- Two of these line a stiff fingertip cap, one on the nail and one on the pulp, and hold it on the finger.
- The cap's bore is 21 mm. Measured from its mouth, it runs straight from 0.5 to 10.3 mm in, and then rounds into a dome.
- A slit on each side of the cap, 7 mm wide at the mouth, must stay open.
- Fingertips measure 16 to 18 mm, usually 17.
- The cap is pulled on and off for every session, so the pad must not come along with the finger.
- Twenty a year.

At the usual 17 mm fingertip there are 2 mm between finger and bore. A 3 mm foam is squeezed by a third there, which grips without hurting. A 16 mm tip still presses it by 0.5 mm, and an 18 mm one halves it.

The pad is 9 mm long and starts where the bore's lead-in ends, so it stays on the straight part and clear of the dome. It covers 140° of the bore. At the mouth the slits take about 39° on each side, so two pads of this width just leave them open.

Both pads are alike. They are laser cut from sheet, rolled warm over a rod so that they don't try to flatten, and glued in over their whole back.

The model, in CadQuery:

```python
"""Cap pad. At its free thickness, on the nail's side; the finger squeezes it by a third.
The origin is on the bore's axis at the pad's inner end, 9.5 mm in from the cap's mouth, which looks along +Y; the nail is toward +Z."""

import math

import cadquery as cq

GLUE_T = 0.02
CAP_BORE = 21
CAP_PAD_T, CAP_PAD_L, CAP_PAD_SWEEP = 3, 9, 140  # two foam pads leave 15 mm, and grip fingertips of 16 to 18; larger ones take thinner foam


def rolled_strip(bore, thickness, start, sweep):
    """The section of foam that lines a bore over that angle."""
    outside, inside = (
        [
            (radius * math.cos(math.radians(angle)), radius * math.sin(math.radians(angle)))
            for angle in (start, start + sweep / 2, start + sweep)
        ]
        for radius in (bore / 2 - GLUE_T, bore / 2 - GLUE_T - thickness)
    )
    return (
        cq.Workplane("XZ")
        .moveTo(*outside[0])
        .threePointArc(outside[1], outside[2])
        .lineTo(*inside[2])
        .threePointArc(inside[1], inside[0])
        .close()
    )


pad = rolled_strip(CAP_BORE, CAP_PAD_T, 90 - CAP_PAD_SWEEP / 2, CAP_PAD_SWEEP).extrude(-CAP_PAD_L)

result = pad
```
